Each end of a workshop vehicle needs a removable cover over a service opening that is used a few times a year.

Sizes are from the vehicle's centreline and the floor, seen from outside. The 3 mm outer skin has an opening from x = −664 to −457 and from 154 to 488 high, with R4 corners. Directly behind it lies an 8 mm steel wall with a smaller window, x = −633 to −488 and 175 to 467 high. You may place M5 threads in the wall around that window.

The cover should lie flush with the skin and not rattle as the vehicle drives. It carries no load beyond an occasional knock. White, indoors, 40 a year.

Rare use makes hinges and a lock poor value, so this is a plain plate with screws. It is DC01 sheet, 3 mm thick like the skin, and so lies flush when it rests on the wall.

At 205 × 332 mm it leaves a 1 mm gap all round, and its R3 corners follow the opening's R4. It laps the wall by 30 mm at the sides and 20 at top and bottom. The wider side laps give room for the screws.

Six 5.5 mm holes take M5 screws, three down each side and 149 mm apart. The middle pair holds the long edges down, where a plate fixed only at its corners could drum. Laser cutting makes outline and holes in one go, and powder coating follows.

The part in CadQuery (millimetres):

```python
"""End hatch."""

import cadquery as cq

SKIN = 3
END_HATCH = (-663, -458, 155, 487)
END_HATCH_SCREWS = [(x, y) for x in (-648, -473) for y in (172, 321, 470)]


def blank(x0, x1, y0, y1, thickness, radius=0):
    """A rectangular plate given by its edges."""
    plate = (
        cq.Workplane("XY")
        .center((x0 + x1) / 2, (y0 + y1) / 2)
        .rect(abs(x1 - x0), abs(y1 - y0))
        .extrude(thickness)
    )
    return plate.edges("|Z").fillet(radius) if radius else plate


def make_end_hatch():
    hatch = blank(*END_HATCH, SKIN, radius=3)
    screw_holes = cq.Workplane("XY").pushPoints(END_HATCH_SCREWS).circle(5.5 / 2).extrude(SKIN)
    return hatch.cut(screw_holes)


result = make_end_hatch()
```
